Surge cartridges plug into their base with flat blades. This contact grips one blade and leads to a screw terminal.
- Yearly need: 80,000.
- Datum: the blade's tip, in the middle of its thickness; x towards the terminal, y out along the blade.
- Blade: copper, 1.21 mm thick and 7.5 mm wide, square across its thickness at the tip. It comes in along y.
- Grip: 30 to 50 N on the blade, again after many changes.
- Terminal, on three of the four: an M5 screw at x 21.8 bears on the contact's front face at y 7.2; a cage, 9 mm wide inside and 10 mm long, pulls the wire against its back.
- On two of the four, an earth strip 5.6 mm wide is joined behind the tail at x 6.3.
- Room: y -7.5 to 7.5, and 7.8 mm across the blade's width. Plastic ribs back it behind the blade and on the terminal side.
- Carries no steady current, only surges of 40 kA (8/20 µs).

The grip has to last, so the contact must be a spring as well as a conductor. Phosphor bronze does both. One strip of 0.91 x 7.5 mm, cropped, folded and tinned, makes tail, fixed leg and spring arm without a joint.

The leg stands against one face of the blade. From its foot the strip runs 8 mm sideways and then slants up over 11 mm to press on the other face, both measured to the corners before they are rounded. The free gap is 0.6 mm narrower than the blade. The bends, 2.3 mm in radius at mid-thickness, shorten the path: along it, lever squared times length adds up to 670 mm³ in the arm and 100 mm³ in the leg, which bends too. With EI = 51,800 N·mm², the force is 0.6 x 51,800 / 770 = 40 N. The lever at the foot is 8.9 mm, so the stress there is 40 x 8.9 / 1.035 = 344 MPa, which hard bronze strip can take.

The blade's tip has no bevel across its thickness, so the arm ends in a lip that opens the mouth to 1.5 mm. The tail runs straight through the cage, and its flat back also takes the earth strip, so one shape serves all four places.

The model, in CadQuery:

```python
"""Socket. The blade's tip, the brief's datum, lies at x 13.2, y 9 here; the axes run the same way."""

import math

import cadquery as cq

TAIL_Y = 21
TAIL_W = 7.5
CAGE_L = 10
SURGE_SCREW = 35
SURGE_DROP = 4.8  # the contact's front face lies so far behind TAIL_Y
BLADE_X = 13.2
BLADE_T = 1.21
SOCKET_T = 0.91


def bent_strip(path, thickness, radius, width):
    """Strip bent along a centre line that starts along X, its width even about the XY plane."""
    points = [cq.Vector(*p) for p in path]
    line = cq.Workplane("XY").moveTo(*path[0])
    for before, corner, after in zip(points, points[1:], points[2:]):
        u, v = (before - corner).normalized(), (after - corner).normalized()
        reach = (radius + thickness / 2) / math.tan(u.getAngle(v) / 2)
        start, end = corner + u * reach, corner + v * reach
        line = line.lineTo(start.x, start.y).tangentArcPoint((end.x, end.y), relative=False)
    line = line.lineTo(*path[-1]).wire()
    return cq.Workplane("YZ", origin=(*path[0], 0)).rect(thickness, width).sweep(line)


SOCKET_LOOP, SOCKET_RUN, SOCKET_LEG = 4.6, TAIL_Y - SURGE_DROP - SOCKET_T / 2, BLADE_X + (BLADE_T + SOCKET_T) / 2
SOCKET_STRIP = ([(SURGE_SCREW + CAGE_L / 2, SOCKET_RUN), (SOCKET_LEG, SOCKET_RUN), (SOCKET_LEG, SOCKET_LOOP),
                 (SOCKET_LEG - 8, SOCKET_LOOP), (BLADE_X - 0.1, 13.2), (BLADE_X - 1.3, 15.9)],
                SOCKET_T, 2 * SOCKET_T, TAIL_W)  # free shape: the blade opens it by 0.6, which gives 40 N

result = bent_strip(*SOCKET_STRIP)
```
